This end piece bolts a servo motor to its machine and holds the locating bearing, which carries 934 N radially and 250 N of thrust. From the mounting face, the machine offers a 95 mm pilot bore and four M8 screws on a 115 mm circle at 45°, put in from behind; the motor housing ends 40 mm back, with a 101 H7 bore and M5 tie bolts at ±52 and ±29.5 mm that reach 13 mm in. A 62 × 16 mm bearing lies 12 to 28 mm back, clamped from the rear by an 86 mm ring with three M4 screws on a 37 mm radius, and a 47 × 7 mm shaft seal lies 1.5 to 8.5 mm back; 2,000 are needed yearly, for wet machines. The shaft's shoulder is level with the mounting face, and the shaft's circlip, 1.5 mm thick and 38.6 mm across in its groove, goes on from the front against the bearing, spread to about 40 mm across as it passes over the 30 mm shaft.

Deep pockets and a waisted neck suit casting, and 2,000 a year can carry a permanent die. I choose A356 with 2° draft, parted at the back of the square flange, and 1.5 mm of stock on most turned faces.

The flange is 105 mm square and 10 mm thick. Behind it a 30 mm neck leaves room for an M8 × 25 screw to enter from the side, tilted and tip first; 18 mm seats take its washer.

Inside, a 74 mm hub holds the bearing and six 11 mm ribs tie it to the outer wall. Three ribs lie under the clamp screws, whose threads would otherwise break out at the hub's edge. The hub ends 0.2 mm short of the bearing, so the ring clamps the bearing first. The rear spigot is 100.98 mm, with an O-ring groove. The 95 j6 pilot is 3 mm high. Tie threads are 14.5 mm deep and blind. They lie outside the O-ring, which keeps water out of the motor at this joint.

The model, in CadQuery:

```python
"""Front flange. z = 0 is the back of the square flange and z runs toward the shaft end, so the mounting face is at z = 10.

NECK_AT, FLANGE_AT and the stations of bearing, circlip and seal count from the rear face of the motor's rear plate, 310 mm behind z = 0.
"""

import math
import cadquery as cq

FRAME = 115
ARM = 72  # width of the four arms of the cross
NOOK_R = 3.2  # where arc and arm meet
TIE_X, TIE_Y = 52, 29.5
TIES = [(i * TIE_X, j * TIE_Y) for i in (1, -1) for j in (1, -1)]
TIE_D = 5
REGISTER_D, SPIGOT_L = 101, 8
SPIGOT_D = REGISTER_D - 0.02
SPIGOT_BORE = 93
SEAL_ROOT_D = 97.8
SEAL_GROOVE = 2.6
SEAL_LAND = 2.4
LEAD_IN = 0.5
PLATE_T = 10
PLATE_CORNER = 3
HOUSING_L = 270
FLANGE, FLANGE_T, FLANGE_ACROSS = 105, 10, 135
NECK_L, NECK_R, NECK_H = 30, 53, 110  # an M8 x 25 socket screw goes in between housing and flange
NECK_AT = PLATE_T + HOUSING_L
FLANGE_AT = NECK_AT + NECK_L  # back of the square plate, where the die parts
PILOT_D, PILOT_H = 95, 3
RECESS_D, RECESS_DEPTH = 82, 3.5  # the pilot is a ring: a wide hub on the shaft's shoulder clears its floor
BOLT_PCD, BOLT_HOLE, BOLT_WAY = 115, 10, 13.5
BOLT_SEAT, BOLT_SEAT_L = 18, 12  # takes an M8 washer to ISO 7089, slid in from the corner
HUB_D, WEB_AT = 74, 2  # from the parting
RIBS, RIB_T = 6, 11
CAST_DRAFT, CAST_STOCK, CHUCK_BOSS = 2, 1.5, 5.5
TIE_TAP = 14.5
FRONT_BEARING = (30, 62, 16)  # 6206
FRONT_BEARING_AT = FLANGE_AT - 18
BEARING_PROUD = 0.2  # the outer ring stands out of its seat, so that the retainer clamps the narrowest ring too
HUB_L = FLANGE_AT - FRONT_BEARING_AT - BEARING_PROUD
RETAINER_D = 86
RETAINER_R = 37
RETAINER_TAP = 10.5
RETAINER_SCREWS = [(RETAINER_R * math.cos(math.radians(a)), RETAINER_R * math.sin(math.radians(a))) for a in (0, 120, 240)]
LIP_SEAL, LIP_SEAL_AT = (30, 47, 7), FLANGE_AT + 1.5  # DIN 3760, its spring toward the shaft end
SEAL_STOP_D, BEARING_STOP_D, BEARING_STOP_L = 42, 55, 1.5
BEARING_CLIP_AT = FRONT_BEARING_AT + FRONT_BEARING[2]


def turned(points):
    """A solid of revolution about z from (radius, z) corners."""
    return cq.Workplane("XZ").polyline(points).close().revolve(360, (0, 0, 0), (0, 1, 0))


def drill_depth(d, depth):
    """Full-diameter depth of the drilled hole under a thread of that depth."""
    return depth + {2.5: 0.9, 3: 1, 4: 1.5, 5: 1.8, 8: 3}[d]


TAP_DRILL = {2.5: 2.05, 3: 2.5, 4: 3.3, 5: 4.2, 6: 5, 8: 6.8}


def tapped(d, depth):
    """A blind tapped hole from z = 0 downward, with the drill's point under it."""
    r, drilled = TAP_DRILL[d] / 2, drill_depth(d, depth)
    return turned([(0, 0), (d / 2, 0), (d / 2, -depth), (r, -depth), (r, -drilled), (0, -drilled - r / math.tan(math.radians(70)))])


def drafted(outline, height, angle, radius=0):
    """A prism on z = 0 that narrows upward; radius rounds its top edges."""
    prism = cq.Workplane("XY").placeSketch(outline).extrude(height, taper=angle)
    if radius:
        prism = prism.faces(">Z").edges().fillet(radius)
    return prism


def cross_outline(corner, waist, high):
    nooks = cq.selectors.BoxSelector((-waist, -waist, -1), (waist, waist, 1))
    return (
        cq.Sketch()
        .rect(FRAME, ARM)
        .rect(ARM, high)
        .circle(waist)
        .clean()
        .vertices(nooks)
        .fillet(NOOK_R)
        .reset()
        .vertices(">X or <X or >Y or <Y")
        .fillet(corner)
        .reset()
    )


def spigot_profile():
    """Outside of a spigot from its shoulder to its tip, as (radius, length)."""
    r, root = SPIGOT_D / 2, SEAL_ROOT_D / 2
    return [(r, 0), (r, SEAL_LAND), (root, SEAL_LAND), (root, SEAL_LAND + SEAL_GROOVE), (r, SEAL_LAND + SEAL_GROOVE), (r, SPIGOT_L - LEAD_IN), (r - LEAD_IN, SPIGOT_L)]


def flange_bore():
    """Bearing seat, seal seat and the pilot's recess as (radius, z), from the hub's end to the pilot's face."""
    seat, seal, top = FRONT_BEARING[1] / 2, LIP_SEAL[1] / 2, FLANGE_T + PILOT_H
    far, stop, floor = BEARING_CLIP_AT - FLANGE_AT, LIP_SEAL_AT - FLANGE_AT, top - RECESS_DEPTH
    return [(seat + LEAD_IN, -HUB_L), (seat, LEAD_IN - HUB_L), (seat, far), (BEARING_STOP_D / 2, far), (BEARING_STOP_D / 2, far + BEARING_STOP_L), (SEAL_STOP_D / 2, far + BEARING_STOP_L),
            (SEAL_STOP_D / 2, stop), (seal, stop), (seal, floor - 2 * LEAD_IN), (seal + LEAD_IN, floor), (RECESS_D / 2, floor), (RECESS_D / 2, top)]


def flange_casting():
    """The flange as it leaves the die, with machining stock and a boss to chuck on. The die parts at z = 0."""
    slope = math.tan(math.radians(CAST_DRAFT))
    tip, shoulder, hub = -NECK_L - SPIGOT_L - CAST_STOCK, -NECK_L - CAST_STOCK, -HUB_L - CAST_STOCK
    face, top = FLANGE_T + CAST_STOCK, FLANGE_T + PILOT_H + CHUCK_BOSS
    wall = SPIGOT_BORE / 2 - (hub - tip) * slope
    spigot, pilot, seat, hole = SPIGOT_D / 2 + 1, PILOT_D / 2 + CAST_STOCK, FRONT_BEARING[1] / 2 - CAST_STOCK, SEAL_STOP_D / 2 - CAST_STOCK
    square = cq.Sketch().rect(FLANGE, FLANGE).circle(FLANGE_ACROSS / 2, mode="i").vertices().fillet(3).reset()
    bays = (
        cq.Sketch()
        .circle(wall - LEAD_IN)
        .circle(HUB_D / 2, mode="s")
        .parray(FRAME / 3, 0, 360, RIBS)
        .rect(FRAME / 3, RIB_T, mode="s")
        .reset()
        .vertices()
        .fillet(3.5)
        .reset()
    )
    neck = drafted(cross_outline(PLATE_CORNER, NECK_R, NECK_H), -shoulder, CAST_DRAFT)
    return (
        drafted(square, face, CAST_DRAFT)
        .union(neck.rotate((0, 0, 0), (1, 0, 0), 180))
        .union(turned([(0, face), (pilot + (top - face) * slope, face), (pilot, top), (0, top)]))
        .union(turned([(0, shoulder), (spigot + (shoulder - tip) * slope, shoulder), (spigot, tip), (0, tip)]))
        .cut(turned([(0, tip), (SPIGOT_BORE / 2, tip), (wall, hub), (0, hub)]))
        .cut(drafted(bays, WEB_AT - hub, CAST_DRAFT, 2).translate((0, 0, hub)))
        .cut(turned([(0, hub), (seat, hub), (seat + (hub + 4) * slope, -4), (hole - 1, -3), (hole - 1 - 3 * slope, 0), (hole - 1 + (top - 2) * slope, top), (0, top)]))
    )


top, tip = FLANGE_T + PILOT_H, -NECK_L - SPIGOT_L
flange = (
    flange_casting()
    .cut(turned([(0, top), (PILOT_D / 2 - LEAD_IN, top), (PILOT_D / 2, top - LEAD_IN), (PILOT_D / 2, FLANGE_T), (FRAME, FLANGE_T), (FRAME, 2 * top), (0, 2 * top)]))
    .cut(turned([(FRAME, -NECK_L), *[(r, -NECK_L - z) for r, z in spigot_profile()], (RETAINER_D / 2 + 1, tip), (RETAINER_D / 2 + 1, -HUB_L), (0, -HUB_L), (0, 2 * tip), (FRAME, 2 * tip)]))
    .cut(turned([(0, -HUB_L), *flange_bore(), (0, top)]))
)

bolts = cq.Workplane("XY").polarArray(BOLT_PCD / 2, 45, 360, 4)
flange = flange.cut(bolts.circle(BOLT_HOLE / 2).extrude(FLANGE_T))
bolts = cq.Workplane("XY").polarArray(BOLT_PCD / 2, 45, 360, 4)
flange = flange.cut(bolts.circle(BOLT_WAY / 2).extrude(-NECK_L))  # way of an M8 socket head
seats = cq.Workplane("XY").polarArray(BOLT_PCD / 2 + BOLT_SEAT, 45, 360, 4)
flange = flange.cut(seats.slot2D(3 * BOLT_SEAT, BOLT_SEAT).extrude(-BOLT_SEAT_L))

retainer_hole = tapped(4, RETAINER_TAP).rotate((0, 0, 0), (1, 0, 0), 180)
for x, y in RETAINER_SCREWS:
    flange = flange.cut(retainer_hole.translate((x, y, -HUB_L)))
tie_hole = tapped(TIE_D, TIE_TAP).rotate((0, 0, 0), (1, 0, 0), 180)
for x, y in TIES:
    flange = flange.cut(tie_hole.translate((x, y, -NECK_L)))

result = flange
```
